Task: close the bottom of an upright air cylinder and let the air in. Heights are from the top of the base plate, on the cylinder's axis.

The base plate is 10 mm thick with a 30 mm hole, and its underside must stay flat. An M6 set screw comes in from the front at -5 and reaches to 14 mm from the axis. The tube, 40 x 45 mm with its bore opened to 41.2 at the end, has to stand with that end at +3, held to 0.02 mm because its clamping depends on it. The piston's 20 mm tail comes down to +16.8, and trimming the stops can take it 2 mm lower.

Air at up to 7 bar comes from below through a G1/8 fitting that fitters tighten by hand spanner. The tube presses down with up to 9.5 kN. It must seal in the tube's bore. We make 800 of these a year.

Everything is round about one axis, so it is turned from 45 mm bar in 6061 and anodised.

A 3 mm collar stands on the base plate and carries the tube; only this height needs the 0.02 mm. The tube's 9.5 kN on its 257 mm² end presses on the collar with 37 MPa. A spigot reaches 10 mm into the tube, with a groove for a 2 mm O-ring. Its top has a dish 30 across and 2 deep, so the piston's tail keeps 5.8 mm, or 3.8 mm at the furthest trim.

The foot, 29.8 mm across, fills the hole and ends flush with the underside. A neck of 28 mm takes the set screw, which holds the cap while the fitting is tightened. The G1/8 thread is 9 mm deep, and a 5 mm hole carries the air on up.

The model, in OpenSCAD:

```openscad
// End cap.

$fn = 96;

G_EIGHTH = [9.728, 0.907, 8.8];  // G1/8 to ISO 228
DRILL_PAST = 2;  // pitches of drilled hole under a blind thread
DRILL_POINT = 140;
LEAD_IN = 0.5;
SLIP = 0.06;  // comes off a spigot
GROOVE_W = 2.7;
GROOVE_DEPTH = 1.6;
BORE = 40;
TUBE_D = 45;
BASE_T = 10;
CAP_COLLAR = 3;
CAP_FOOT_D = 30;
CAP_NECK_D = 28;
CAP_NECK_W = 6.4;
SPIGOT_L = 10;  // into each end of a tube
SPIGOT_GROOVE = 5.5;
PORT_TAP = 9;
AIR_WAY_D = 5;
CAP_DISH_D = 30;
CAP_DISH_DEPTH = 2;
eps = 0.01;

// Outlines are lists of [diameter, z].
function groove(d, floor_d, middle, width) = [
    [d, middle - width / 2],
    [floor_d, middle - width / 2],
    [floor_d, middle + width / 2],
    [d, middle + width / 2]
];

function ring_groove(bore, middle) =
    groove(bore - SLIP, bore - 2 * GROOVE_DEPTH, middle, GROOVE_W);

function low_edge(d, z, size = LEAD_IN) = [[d - 2 * size, z], [d, z + size]];

function high_edge(d, z, size = LEAD_IN) = [[d, z - size], [d - 2 * size, z]];

CAP_OUTSIDE = concat(
    low_edge(CAP_FOOT_D - 0.2, -BASE_T),
    groove(CAP_FOOT_D - 0.2, CAP_NECK_D, -BASE_T / 2, CAP_NECK_W),
    [
        [CAP_FOOT_D - 0.2, 0],
        [TUBE_D, 0],
        [TUBE_D, CAP_COLLAR],
        [BORE - SLIP, CAP_COLLAR]
    ],
    ring_groove(BORE, CAP_COLLAR + SPIGOT_GROOVE),
    high_edge(BORE - SLIP, CAP_COLLAR + SPIGOT_L)
);

module half_section(outside) {
    points = concat(
        [[0, outside[0][1]]],
        outside,
        [[0, outside[len(outside) - 1][1]]]
    );
    polygon([for (p = points) [p[0] / 2, p[1]]]);
}

function point_length(d, point = DRILL_POINT) = d / 2 / tan(point / 2);

function drill_depth(thread, depth) = depth + DRILL_PAST * thread[1];

// A blind hole with its drill point, down from z = 0.
module drilled(d, depth, point = DRILL_POINT) {
    rotate_extrude()
        polygon([
            [0, -depth - point_length(d, point)],
            [d / 2, -depth],
            [d / 2, 0],
            [0, 0]
        ]);
}

module tapped(thread, depth, point = DRILL_POINT) {
    drilled(thread[2], drill_depth(thread, depth), point);
    translate([0, 0, -depth])
        cylinder(d = thread[0], h = depth + eps);
}

difference() {
    rotate_extrude()
        half_section(CAP_OUTSIDE);

    // air way and dish
    translate([0, 0, -BASE_T - eps])
        cylinder(d = AIR_WAY_D, h = BASE_T + CAP_COLLAR + SPIGOT_L + 2 * eps);
    translate([0, 0, CAP_COLLAR + SPIGOT_L - CAP_DISH_DEPTH])
        cylinder(d = CAP_DISH_D, h = CAP_DISH_DEPTH + eps);

    // air port G1/8
    translate([0, 0, -BASE_T])
        rotate([180, 0, 0])
            tapped(G_EIGHTH, PORT_TAP);
}
```
